Under a vacuum chamber, four spindles (one turning stage, three shutters) each need a housing that hangs a NEMA 17 motor below a rotary seal and encloses the coupling. Down from the seal's lower face, which is Ø62 with four M5 screws on a Ø52 circle, a Ø20 clamp reaches 8 mm, the Ø10 spindle ends at 20 mm and a Ø20 coupling fills 9 to 33 mm; the motor has a Ø22 pilot, four M3 threads 4.5 mm deep on a 31 mm square, and a shaft 24 mm long. The coupling's screw, 28.5 mm down, must be reached from the side; on the shutters its Ø5.5 head, 22 to 25 mm from the axis, swings 16° each way and must be stopped just beyond. Torque is 1.8 N m at most, 0.42 on the shutters, in room air, for 160 housings a year.

One housing has to serve both kinds of spindle. It is turned and bored from 6061 aluminium, then milled square below its flange. Its height of 46 mm is the spindle's 20, the motor shaft's 24 and 2 mm between their ends. The 22.1 mm bore centres the motor's pilot and clears clamp and coupling by 1 mm.

The flange is Ø62 x 7. Below it the body is 42 mm square, which leaves 0.75 mm beside the heads of the M5 screws. The motor's screws go in from above, in Ø6.5 holes that end 20 mm down. M3 x 30 screws then reach 4 mm into the motor's 4.5 mm threads.

A Ø18 window runs through two sides at the height of the coupling's screw. A key reaches the screw there, and the window's outer edges stop a shutter's screw head at about 16.3° each way. The motor's 0.42 N m presses it on the edge with 0.42 / 0.023 = 18 N.

The part in CadQuery (millimetres):

```python
"""Motor lantern."""

import cadquery as cq

CLEAR = {3: 3.4, 4: 4.5, 5: 5.5, 6: 6.6, 8: 9}
SPINDLE_D = 62
SPINDLE_BOLT_R = 26
LANTERN_H = 46
LANTERN_FLANGE = 7
MOTOR_HOLES = 31
LANTERN_WINDOW, WINDOW_DROP, MOTOR_SCREW_ROOM, MOTOR_SCREW_Z = 18, 28.5, 6.5, -20

body = (
    cq.Workplane("XY")
    .workplane(offset=-LANTERN_H)
    .rect(42, 42)
    .extrude(LANTERN_H - LANTERN_FLANGE)
    .edges("|Z")
    .fillet(4)
)

window = (
    cq.Workplane("YZ", origin=(0, 0, -WINDOW_DROP))
    .circle(LANTERN_WINDOW / 2)
    .extrude(21, both=True)
)

lantern = (
    cq.Workplane("XY")
    .circle(SPINDLE_D / 2)
    .extrude(-LANTERN_FLANGE)
    .union(body)
    .pushPoints([(0, 0)])
    .hole(22.1)
    .polarArray(SPINDLE_BOLT_R, 0, 360, 4)
    .hole(CLEAR[5], LANTERN_FLANGE)
    .rarray(MOTOR_HOLES, MOTOR_HOLES, 2, 2)
    .cboreHole(CLEAR[3], MOTOR_SCREW_ROOM, -MOTOR_SCREW_Z)
    .cut(window)  # its edges stop a shutter by the coupling's screw
)

result = lantern
```
